The frame of a busbar adapter hangs on an earthed omega rail and carries a 4 kg starter, its weight 111 mm in front of the rail's lips; 4,000 a year are needed, at most 108 mm wide. In mm back from its front, up from its lower edge and across from its middle: the lips (75 over their edges, 2 thick) are 36 back, the upper edge 174 up; midway between them a live busbar, 49 high over its insulation and 39 over the bars inside, its face 33.5 back, runs across through both sides, and the frame is hung 32° out, clear of it, and swung in; a device rail takes four M4 screws 97 up, 9.5 and 44.5 each side, with other heights wanted. Two plugs, 27 each side, hang by 2.2 wide arms 3 deep in the top edge, 190 up, at -10 and +20 from each plug's middle, their lugs 7.2 down the front and 0.2 into it, with a 15 x 1.4 snap tongue behind, 106 up; a web, welded on behind, bears the spring that earths the frame on the upper lip, and its 2 x 8 tenon enters at +2, 97 up, a 1.2 x 8 peg at -27, 122 up, and 9 wide rivet heads pass the sides 13 back, 110.5 up, and 20 back, 63 up.

Frame and earth path as far as the web are one piece of 2 mm DC01, zinc-plated. It is pierced, lanced, tapped and blanked in a die, then folded into a front with two side flanges.

Each flange has a hook slot 2.4 wide for the 2 mm lip, flared at 30° so that the plate can be hung tilted. The hook is 7.6 wide at its root. The load pulls 40 x 111 / 75 = 59 N over two hooks, about 8 MPa. Noses 75.5 below the slot roots lie under the lower lip and stop lifting.

A gap in each flange clears the busbar's insulation by 2.5 above and 6.5 below, its live bars by 7.5 and 11.5, and lets one rivet through from the side; a window lets the other through. Lanced bridges, 4.5 clear of the plate's front, take the tongues. Collars drawn 0.9 high give the rail screws 2.9 of thread; seven spare rows are tapped in the bare sheet. The 0.5 deep recesses at the top edge are milled after folding.

The model, in FreeCAD:

```python
"""Carrier plate."""

import FreeCAD as App
import Part
from FreeCAD import Vector
from math import radians, sin, tan

WIDTH, HEIGHT, DEPTH = 106, 190, 46
SHEET, BEND_R = 2, 1
MODULE = 54  # three 18 mm busbar positions
MODULE_X = (-MODULE / 2, MODULE / 2)
RAIL_Z = 97
THREAD, HOLE_SPAN, ROW_PITCH = 4, 35, 10  # all holes are tapped M4
COLUMNS = [x + side * HOLE_SPAN / 2 for x in MODULE_X for side in (-1, 1)]
ROWS = [z + k * ROW_PITCH for z, count in ((8, 1), (27, 4), (RAIL_Z, 1), (136.5, 2)) for k in range(count)]
RECESS_X, RECESS_W, RECESS_H, RECESS_D = (-14.3, 15.7), 11.5, 8, 0.5  # from the module's middle
RECESS_R = 1.6  # the cutter rounds their corners
THREAD_COLLAR = 0.9  # drawn collars lengthen the rail screws' threads
BRIDGE_L, BRIDGE_W, BRIDGE_H, BRIDGE_Z = 25, 8, 4.5, 106
SLOT_W = 2.6
SLOT_L = 8.3
NOTCH_D = 3
OMEGA_H = 75
SEAT_Y, HOOK_Z, OMEGA_SPAN, LIP_SLOT = 36, 174, OMEGA_H + 0.5, 2.4
HOOK_L, HOOK_FLARE = 5, 30  # the flare lets the plate tilt
NOSE_Z = HOOK_Z - OMEGA_SPAN
GAP_Y, GAP_Z = 6, (105.5, 163.5)
WINDOW_Y, WINDOW_Z, WINDOW_R = (5, 25), (17, 70.5), 1
FLANGE = [  # y, z and radius of each corner
    (0, 0, 0), (SEAT_Y, 0, 2), (SEAT_Y, 70, 10), (DEPTH, 88, 6), (DEPTH, 93, 5),
    (SEAT_Y + LIP_SLOT, NOSE_Z, 1), (SEAT_Y, NOSE_Z, 0.3), (SEAT_Y, GAP_Z[0], 1), (GAP_Y, GAP_Z[0], 1),
    (GAP_Y, GAP_Z[1], 1), (SEAT_Y, GAP_Z[1], 1), (SEAT_Y, HOOK_Z, 0.3), (SEAT_Y + LIP_SLOT, HOOK_Z, 0.3),
    (SEAT_Y + LIP_SLOT + HOOK_L * tan(radians(HOOK_FLARE)), HOOK_Z - HOOK_L, 1),
    (DEPTH, HOOK_Z - HOOK_L, 1), (DEPTH, 182, 2), (19, HEIGHT, 5), (0, HEIGHT, 0)]
WEB_X = MODULE - WIDTH / 2
PEG_Z = 25
LUG_X = (-10, 20)
SLOTS = [(WEB_X + SHEET / 2, RAIL_Z), (MODULE_X[0], RAIL_Z + PEG_Z),
         *[(x + dx, HEIGHT - NOTCH_D + SLOT_L / 2) for x in MODULE_X for dx in LUG_X]]
YZ = App.Rotation(Vector(0, 1, 0), Vector(0, 0, 1), Vector(1, 0, 0))
XZ = App.Rotation(Vector(1, 0, 0), 90)


def strip(points, radius, thickness):
    """The section of a bent strip, from its middle line and inside radius."""
    points = [Vector(x, y, 0) for x, y in points]
    runs = [(b - a).normalize() for a, b in zip(points, points[1:])]
    left, right = [], []
    for p, d, e in zip(points, runs[:1] + runs, runs + runs[-1:]):
        miter = Vector(-d.y - e.y, d.x + e.x, 0) * (thickness / 2 / (1 + d.dot(e)))
        turn = d.x * e.y - d.y * e.x
        if abs(turn) < 1e-9:
            radii = (0, 0)
        elif turn > 0:
            radii = (radius, radius + thickness)
        else:
            radii = (radius + thickness, radius)
        left.append((p.x + miter.x, p.y + miter.y, radii[0]))
        right.append((p.x - miter.x, p.y - miter.y, radii[1]))
    return rounded_outline(left + right[::-1])


def rounded_outline(corners):
    points = [Vector(x, y, 0) for x, y, _ in corners]
    bends = []
    for i, (_, _, radius) in enumerate(corners):
        corner = points[i]
        if radius == 0:
            bends.append([corner])
            continue
        back = (points[i - 1] - corner).normalize()
        ahead = (points[(i + 1) % len(points)] - corner).normalize()
        half = back.getAngle(ahead) / 2
        reach = radius / tan(half)
        middle = corner + (back + ahead).normalize() * (radius / sin(half) - radius)
        bends.append([corner + back * reach, middle, corner + ahead * reach])
    edges = []
    for i, bend in enumerate(bends):
        edges.append(Part.LineSegment(bends[i - 1][-1], bend[0]).toShape())
        if len(bend) == 3:
            edges.append(Part.Arc(*bend).toShape())
    return Part.Face(Part.Wire(edges))


def rounded_rectangle(x0, y0, x1, y1, radius):
    return rounded_outline([(x0, y0, radius), (x1, y0, radius), (x1, y1, radius), (x0, y1, radius)])


def placed(face, position, rotation):
    return face.transformed(App.Placement(position, rotation).toMatrix())


side, mid = (WIDTH - SHEET) / 2, SHEET / 2
plate = strip([(-side, DEPTH), (-side, mid), (side, mid), (side, DEPTH)], BEND_R, SHEET).extrude(Vector(0, 0, HEIGHT))

window = rounded_rectangle(WINDOW_Y[0], WINDOW_Z[0], WINDOW_Y[1], WINDOW_Z[1], WINDOW_R)
flange, window = [placed(face, Vector(-WIDTH, 0, 0), YZ).extrude(Vector(2 * WIDTH, 0, 0))
                  for face in (rounded_outline(FLANGE), window)]
plate = plate.common(flange).cut(window).removeSplitter()

collars = [Part.makeCylinder((THREAD + SHEET) / 2, THREAD_COLLAR, Vector(x, SHEET, RAIL_Z), Vector(0, 1, 0))
           for x in COLUMNS]
plate = plate.fuse(collars).removeSplitter()

cut_depth = SHEET + THREAD_COLLAR
openings = [Part.makeCylinder(THREAD / 2, cut_depth, Vector(x, 0, z), Vector(0, 1, 0)) for x in COLUMNS for z in ROWS]
openings += [Part.makeBox(BRIDGE_L + SHEET, cut_depth, BRIDGE_W,
                          Vector(x - (BRIDGE_L + SHEET) / 2, 0, BRIDGE_Z - BRIDGE_W / 2)) for x in MODULE_X]
openings += [Part.makeBox(SLOT_W, cut_depth, SLOT_L, Vector(x - SLOT_W / 2, 0, z - SLOT_L / 2)) for x, z in SLOTS]
plate = plate.cut(openings).removeSplitter()

# Lanced bridges take the plugs' tongues
arch = [(BRIDGE_L / 2 - BRIDGE_H, mid + BRIDGE_H), (BRIDGE_L / 2, mid), (BRIDGE_L / 2 + mid, mid)]
bridge = strip([(-x, y) for x, y in reversed(arch)] + arch, 0.5, SHEET).extrude(Vector(0, 0, BRIDGE_W))
plate = plate.fuse([bridge.translated(Vector(x, 0, BRIDGE_Z - BRIDGE_W / 2)) for x in MODULE_X]).removeSplitter()

# Recesses for the plugs' lugs
recess = rounded_rectangle(-RECESS_W / 2, -RECESS_H, RECESS_W / 2, RECESS_H, RECESS_R)
recesses = [placed(recess, Vector(x + dx, 0, HEIGHT), XZ).extrude(Vector(0, RECESS_D, 0))
            for x in MODULE_X for dx in RECESS_X]
plate = plate.cut(recesses).removeSplitter()

result = plate
Part.show(result)
```
